- Needed: 1,000 a year, for the goods compartment of a delivery robot.
- Job: close the joint between the chute under the lid and the bin below it, so that crumbs and small spills stay out of the electronics.
- Datum: the middle of the bin's flat flange.
- Flange: its opening is about 190 × 222 mm with 28 mm corners; its outside is 206 × 268 mm. Each 206 mm side has two notches for posts, 34 mm long and 55 mm either side of the middle, which leave the flange 234 mm wide there.
- Chute: its foot is a rim 2.5 mm thick, 189 × 221 mm inside, that stops 2 mm above the flange.
- The rear of the rim is broken by two slots, each 16 mm wide, 57.5 mm either side of the middle.
- The chute is lowered on from above and mustn't need force.
- The joint is wiped with a damp cloth and sees 10 to 35 °C.

The gap is 2 mm and will vary with two large plastic parts, so the seal must be soft and thicker than the gap.

- **Material:** closed-cell foam, self-adhesive. Open cells would soak up spills.
- **Thickness:** 3 mm, squeezed by 1 mm. A third of its height takes up uneven gaps with little force.
- **Inside:** 190 × 222 mm, flush with the bin's opening, so there is no ledge for crumbs.
- **Width:** 5.5 mm. The rim presses on the inner 2 mm or so; the rest gives the adhesive its area and allows for a chute that sits off centre. The outside, 201 × 233 mm, stays on the flange, with 0.5 mm to spare at each notch.
- **Slots:** the ring runs on unbroken beneath them. It isn't pressed there, but stands as a 3 mm sill.
- **Process:** a steel-rule die cuts the closed ring in one stroke. Strips would leave joints at the corners.

The part in CadQuery (millimetres):

```python
"""Bin seal."""

import math
import cadquery as cq

DRAFT = 1.5
MOUTH_L = 194
MOUTH_W = 226
MOUTH_R = 30
THROAT_H = 90
BIN_SEAL_T = 3
BIN_SEAL_W = 5.5


def tan(degrees):
    return math.tan(math.radians(degrees))


def rounded_plate(more):
    return (
        cq.Workplane("XY")
        .rect(MOUTH_L + 2 * more, MOUTH_W + 2 * more)
        .extrude(BIN_SEAL_T)
        .edges("|Z")
        .fillet(MOUTH_R + more)
    )


less = round(THROAT_H * tan(DRAFT))
seal = rounded_plate(BIN_SEAL_W - less).cut(rounded_plate(-less))

result = seal
```
